- Purpose: insulates one side of a motor slot, so that a coil on a 48 V drive never touches the steel.
- Datum: motor axis, x along the tooth's middle, y across it.
- Steel to cover: the tooth's flank at y = 2.75, from x = 35.3 to 43.3; the yoke's face at x = 43.3, out to a joint at y = 7.63; the back of the tooth tip, leaning 14° towards the axis and 2.98 mm long. Inside corners have R0.3.
- Stack: 26 mm long, +0.3 / -0.2.
- At both ends stands an insulator. Under its two flanges its feet continue the flank for 1.0 mm; a flange then overhangs it. Between the flanges it rounds over in a shoulder of R1.2, onto which the wire presses whatever covers the flank.
- Coil: wound at 45 N over a width of 5.9 mm, measured across the tooth with both flanks lined.
- It must stay in place by itself until the coil is wound.
- 120 °C, higher for seconds.
- Quantity: 108,000 a year.

Only 0.2 mm is free on each flank, too thin to mould over this length. A sheet 0.18 mm thick fits: polyester film faced with aramid paper for the heat. It is cut on a steel-rule die and folded hot along two lines. An adhesive back holds it until the wire does.

The length is 27.6 mm, which laps the insulators by 0.8 mm at each end. On the shortest stack, 25.8 mm, a liner pushed fully to one end stands out 1.0 mm if the other lap stays at 0.8, and just reaches the flange's ledge.

The folds have an outside radius of 0.38 mm, so they clear the steel's R0.3 and the sheet lies flat beside them. The yoke side is 4.7 mm long and stops about 0.15 mm before the joint, where the next segment slides in. The tip side is 2.6 mm long and stays about 0.4 mm inside the slot opening.

The model, in FreeCAD:

```python
"""Slot liner."""

import FreeCAD as App
import Part
from FreeCAD import Vector
from math import cos, radians, sin, tan

SHEET = 0.5
END_SHEETS = 8
CORE_SHEETS = 36
SHEETS = CORE_SHEETS + 2 * END_SHEETS
STACK = SHEETS * SHEET
TOOTH_W = 5.5
YOKE_X = 43.3  # flat back of the slot, for a yoke of 3 at the joints
TIP_X = 35.3  # where the tooth widens into its tip
TIP_SLOPE = 14
LINER_T, LINER_R = 0.18, 0.2
LINER_BACK, LINER_FRONT = 4.7, 2.6
LINER_LAP = 0.8  # past the steel at both ends, along the insulators' feet
LINER_L = STACK + 2 * LINER_LAP


def liner_path():
    """Corners of the liner's outside: along the yoke, the tooth and the back of the tip."""
    slope = radians(TIP_SLOPE)
    return [Vector(YOKE_X, TOOTH_W / 2 + LINER_BACK, 0), Vector(YOKE_X, TOOTH_W / 2, 0),
            Vector(TIP_X, TOOTH_W / 2, 0),
            Vector(TIP_X - LINER_FRONT * sin(slope), TOOTH_W / 2 + LINER_FRONT * cos(slope), 0)]


def polar(radius, angle):
    return Vector(radius * cos(radians(angle)), radius * sin(radians(angle)), 0)


def side_points(inset):
    """Ends and bends of one side of the sheet, three points to a bend."""
    back, yoke, tip, front = liner_path()
    outer_r = LINER_R + LINER_T
    yoke_centre = yoke + Vector(-outer_r, outer_r, 0)
    tip_centre = tip + Vector(outer_r * tan(radians(90 - TIP_SLOPE) / 2), outer_r, 0)
    r = outer_r - inset
    tip_angle = TIP_SLOPE - 180
    return ([back - Vector(inset, 0, 0)]
            + [yoke_centre + polar(r, a) for a in (0, -45, -90)]
            + [tip_centre + polar(r, a) for a in (-90, (tip_angle - 90) / 2, tip_angle)]
            + [front + polar(inset, TIP_SLOPE)])


def side_edges(p):
    """Straight, bend, straight, bend, straight."""
    return [Part.makeLine(p[0], p[1]),
            Part.Arc(p[1], p[2], p[3]).toShape(),
            Part.makeLine(p[3], p[4]),
            Part.Arc(p[4], p[5], p[6]).toShape(),
            Part.makeLine(p[6], p[7])]


def make_slot_liner():
    """A folded channel of insulating sheet, self-adhesive on its back."""
    # Its ends, which the first layer of wire lays onto the insulators' shoulders, are drawn straight
    outside = side_points(0)
    inside = side_points(LINER_T)[::-1]
    profile = Part.Wire(side_edges(outside) + [Part.makeLine(outside[-1], inside[0])]
                        + side_edges(inside) + [Part.makeLine(inside[-1], outside[0])])
    return Part.Face(profile).extrude(Vector(0, 0, LINER_L))


result = make_slot_liner()
Part.show(result)
```
